In a robot arm's turning base, this part links a servo's horn to the turret above, through the 25 mm bore of a thrust bearing. Taking the horn's face as zero, the horn is 19.2 mm across with four M3 threads on a 14 mm circle, and its centre screw's head is 5.5 mm wide and 3 mm high. A fixed deck with a 20.6 mm hole lies at −0.9 mm, and the bearing's top is at 10.1 mm. The turret's floor rests above that and has an 8 mm centre hole and four M3 clearance holes on the same circle. Up to 2.94 N m of torque and about 350 N of upward pull pass through. End play must be removable at assembly. The yearly need is 2,000.

Three things have to share one axis: horn, bearing and turret. A turned part in 6061-T6 does that, with the bearing seat and the horn's pilot cut in one chucking.

The seat is 24.94 mm across, a slip fit in the 25 mm bore. Below it a skirt 0.7 mm deep, bored to 19.3 mm, centres on the horn and stays 0.2 mm above the fixed deck. On top, a 7.9 × 1.3 mm spigot enters the turret's floor.

The body stands 10.3 mm above the horn's face, so it is 0.2 mm proud of the bearing. A shim picked to fill that gap removes the end play.

Four 3.2 mm holes let long screws clamp turret, hub and horn together; at stall each takes 2,940/(4 × 7) = 105 N sideways. A recess of 6.2 × 3.5 mm clears the centre screw's head, and the 3.5 mm bore above it admits a 2.5 mm key.

The model, in CadQuery:

```python
"""Hub."""

import cadquery as cq

T, PLATE = 1.5, 3  # brackets; base plate, upper deck, display strap and roll bracket
M3_HOLE = 3.2
SERVO_FACE = 16
SERVO_TOP = 17.5
HORN_D = 19.2
HORN_FACE = 18.7
HORN_PCD = 14
LOWER_STANDOFF = 16
UPPER_STANDOFF = 13
BOARD_T = 1.6
PILLAR_H = 34
SEAT_ROOM = 0.3  # the base servo's panel and two screw heads lie this far under the bearing's seat
POCKET_DEPTH = PLATE - SEAT_ROOM - (SERVO_TOP - SERVO_FACE)
BEARING_BORE = 25
BEARING_H = 11
SHIM = 0.2
HUB_PLAY, HUB_PILOT, HUB_SPIGOT, HUB_BORE, HUB_RECESS, HUB_CHAMFER, PILOT_CHAMFER = 0.06, 0.7, (7.9, 1.3), 3.5, (6.2, 3.5), 0.4, 0.1
BOARD_Z = PLATE + LOWER_STANDOFF
DECK_Z = BOARD_Z + BOARD_T + UPPER_STANDOFF
TOP_Z = DECK_Z + T + PILLAR_H
BASE_SERVO_Z = TOP_Z + POCKET_DEPTH - SERVO_FACE
BEARING_TOP = TOP_Z + PLATE + BEARING_H
CRADLE_Z = BEARING_TOP + SHIM
HUB_H = CRADLE_Z - BASE_SERVO_Z - HORN_FACE

HUB_R, HUB_PILOT_R = (BEARING_BORE - HUB_PLAY) / 2, HORN_D / 2 + 0.05


def make_hub():  # sits over the horn and centres the bearing's shaft washer
    c, spigot, top, recess = HUB_CHAMFER, HUB_SPIGOT[0] / 2, HUB_H + HUB_SPIGOT[1], HUB_RECESS[0] / 2
    profile = [
        (recess, 0), (HUB_PILOT_R, 0), (HUB_PILOT_R, PILOT_CHAMFER - HUB_PILOT), (HUB_PILOT_R + PILOT_CHAMFER, -HUB_PILOT),
        (HUB_R - c, -HUB_PILOT), (HUB_R, c - HUB_PILOT), (HUB_R, HUB_H - c), (HUB_R - c, HUB_H),
        (spigot, HUB_H), (spigot, top - c), (spigot - c, top), (HUB_BORE / 2, top),
        (HUB_BORE / 2, HUB_RECESS[1]), (recess, HUB_RECESS[1]),
    ]
    hub = cq.Workplane("XZ").polyline(profile).close().revolve(360, (0, 0, 0), (0, 1, 0))
    screws = cq.Workplane("XY").polarArray(HORN_PCD / 2, 45, 360, 4).circle(M3_HOLE / 2).extrude(HUB_H)
    return hub.cut(screws)


result = make_hub()
```
